On a therapy glove, a band runs through the web of the thumb and closes on the back of the hand. We need the end piece that the other hand grips, pulls tight and presses down.

The band is cloth, 18 mm wide and 1.5 mm thick, and will be sewn under one end of this piece with an 8 mm lap. Taking that end as the datum, a patch of hook tape, 19 × 24 mm, is sewn underneath with its centre 48 mm along. A stay patch of 14 × 21 mm lies above it at the same place, to spread the pull of the stitches. The glove's back is loop-faced, so the hooks hold anywhere on it.

A firm pull is about 20 N. The piece lies on the glove, close to bare skin at the thumb, bends with the hand and is opened at every session. 20,000 a year.

It must be soft at the edges but firm enough to grip, which 2 mm neoprene cloth gives. At 21 mm it is wider than both the 18 mm band and the 19 mm hook patch, so no hooks stand out at the sides to scratch.

The length is 66 mm. The hook patch ends at 60 mm, which leaves 6 mm free of hooks for a fingertip to lift. That end is rounded to R10, so there is no corner to curl or catch; the sewn end has only R1.

A row of nine stitches crosses the 8 mm lap, so a 20 N pull puts about 2.2 N on each. A box of stitches, 11.2 × 18.2 mm, holds the hook tape all round, 3 to 4 mm inside its edge. It goes through the stay patch too, 1.4 mm inside the patch's edge, so the patch spreads the pull. For this the patch's designer is asked for 14 × 21 mm: the rows would run 0.6 mm outside the edge of a 10 × 17 mm patch, so nothing would hold it and it would spread no pull.

The outline is flat and simple, so a steel-rule die cuts it in one stroke, ready for sewing.

CAD program (FreeCAD, mm):

```python
"""Strap tab."""

import FreeCAD as App
import Part
from FreeCAD import Vector

STITCH_L, STITCH_W, STITCH_PITCH, STITCH_SINK = 2.6, 0.6, 2, 0.18  # the thread draws the cloth in by so much
TAB_L, TAB_W, TAB_T, TAB_LAP = 66, 21, 2, 8
PATCH, PATCH_Y = (14, 21, 0.5), -48
PATCH_SEAM = 1.4  # from the stay patch's edge in to its stitches
WEB_W = 18


def pos(x, y, z=0, turn=0):
    """A place, turned about z."""
    return App.Placement(Vector(x, y, z), App.Rotation(Vector(0, 0, 1), turn))


def stitch_row(start, end):
    """The places of a seam's stitches along y."""
    return [pos(0, start + (k + 0.5) * STITCH_PITCH) for k in range(int((end - start) / STITCH_PITCH))]


def stitches(places):
    dent = Part.makeBox(STITCH_L, STITCH_W, 2 * STITCH_SINK, Vector(-STITCH_L / 2, -STITCH_W / 2, -STITCH_SINK))
    dents = [dent.transformed(place.toMatrix()) for place in places]
    return dents[0].multiFuse(dents[1:]).removeSplitter()


# a box stitch through the stay patch holds it and the hook patch, and a seam across the lap the web strap
x, y = (size / 2 - PATCH_SEAM for size in PATCH[:2])
box = [
    pos(0, PATCH_Y, turn=turn) * pos(out, 0) * place * pos(0, 0, turn=90)
    for turn, out, half in ((0, x, y), (90, y, x), (180, x, y), (270, y, x))
    for place in stitch_row(-half, half)
]
lap = [pos(0, -TAB_LAP / 2, turn=90) * place for place in stitch_row(-WEB_W / 2, WEB_W / 2)]

tab = Part.makeBox(TAB_W, TAB_L, TAB_T, Vector(-TAB_W / 2, -TAB_L, 0))
for end_y, radius in ((-TAB_L, TAB_W / 2 - 0.5), (0, 1)):
    corners = [
        e for e in tab.Edges
        if abs(e.CenterOfMass.z - TAB_T / 2) < 1e-4 and abs(e.CenterOfMass.y - end_y) < 1e-4
    ]
    tab = tab.makeFillet(radius, corners)
tab = tab.cut(stitches([pos(0, 0, TAB_T) * place for place in box + lap])).removeSplitter()

result = tab
Part.show(result)
```
